A robot's wrist has a belt drive on one side and a coiled harness on the other. One cover shape is to close both sides; 120 a year.
- Datum: the wrist's flat side face, at the tilt axis; x runs toward the tool.
- The face is 84 mm wide at x −152 and narrows to a round nose of 38 mm radius about the axis.
- M3 threads, 8 mm deep, at (−144, ±28) and (−42, ±31).
- Turning parts rise 21 mm above the face at x 0 and at x −104, within 13 mm radius of each.
- Cap screw heads are 5.5 mm across and must not stand out.
- Hands touch it; it carries no load.
- Painted like the arm.

Because the face is symmetrical about x, a cover that is symmetrical too fits either side, and one shape does both.

120 a year don't pay for a mould, so it is sintered from PA12 and painted. The process also allows closed screw wells without cores or slides.

The outside is 24 mm high with a 2.2 mm wall. That leaves 21.8 mm inside, 0.8 mm over the tallest shaft. The walls lean in by 10° and the top edge is rounded at 7 mm, to be kind to a hand. Along the seam a straight band, 10 mm high, follows the face's outline.

Each screw stands in a 12.5 mm post that runs the full height. Its head drops down a 6.5 mm well onto a 4 mm floor, so it stays hidden, and an M3 × 10 has 6 mm of thread in the metal.

The mouths of all four wells and the band's top edge are rounded at 0.5 mm, because hands touch them. The wells come out through the rounded top edge, which would otherwise leave a thin lip of about 40° on their outer side, and the band would end in a square corner that stands 1.8 mm proud of the leaning wall.

The model, in CadQuery:

```python
"""Wrist cover."""

from math import acos, atan2, cos, degrees, hypot, radians, sin
import cadquery as cq

CLEAR = 3.4  # M3, ISO 273 medium

FORK_BACK = -152
FORK_HIGH = 42
FORK_TIP = 38
WRIST_COVER_H, WRIST_COVER_WALL, WRIST_COVER_SEAT, WRIST_COVER_BAND = 24, 2.2, 4, 10
WRIST_COVER_EDGE = 0.5  # rounding of the band and of the wells' mouths, which a hand meets
WRIST_COVER_SCREWS = [(x, side * z) for x, z in ((-144, 28), (-42, 31)) for side in (-1, 1)]


def polar(radius, angle):
    return radius * cos(radians(angle)), radius * sin(radians(angle))


def wrist_outline(inset=0):
    """The outline round the tip's circle and the two back corners."""
    corner = 12
    x, z = FORK_BACK + corner, FORK_HIGH - corner
    normal = degrees(atan2(z, x) - acos((FORK_TIP - corner) / hypot(x, z)))
    tip, r = FORK_TIP - inset, corner - inset
    tip_x, tip_y = polar(tip, normal)
    end_x, end_y = polar(r, normal)
    mid_x, mid_y = polar(r, (normal + 180) / 2)
    return (
        cq.Workplane("XY")
        .moveTo(tip_x, tip_y)
        .lineTo(x + end_x, z + end_y)
        .threePointArc((x + mid_x, z + mid_y), (x - r, z))
        .lineTo(x - r, -z)
        .threePointArc((x + mid_x, -z - mid_y), (x + end_x, -z - end_y))
        .lineTo(tip_x, -tip_y)
        .threePointArc((tip, 0), (tip_x, tip_y))
        .close()
    )


def wrist_dome(wall):
    return (
        wrist_outline(wall)
        .extrude(WRIST_COVER_H - wall, taper=10)
        .faces(">Z")
        .edges()
        .fillet(7 - wall)
    )


def rods(d, length, z=0):
    return (
        cq.Workplane("XY", origin=(0, 0, z))
        .pushPoints(WRIST_COVER_SCREWS)
        .circle(d / 2)
        .extrude(length)
    )


def at_mouth(edge):
    p = edge.positionAt(0.5)
    return p.z > 20 and any(hypot(p.x - x, p.y - y) < 3.3 for x, y in WRIST_COVER_SCREWS)


room = wrist_dome(WRIST_COVER_WALL).cut(rods(12.5, WRIST_COVER_H))

# stepped band along the seam
band = wrist_outline().extrude(WRIST_COVER_BAND).faces(">Z").edges().fillet(WRIST_COVER_EDGE)

cover = (
    wrist_dome(0)
    .union(band)
    .cut(room)
    .cut(rods(CLEAR, WRIST_COVER_SEAT))
    .cut(rods(6.5, WRIST_COVER_H, z=WRIST_COVER_SEAT))
)
cover = cover.edges().filter(at_mouth).fillet(WRIST_COVER_EDGE)

result = cover
```
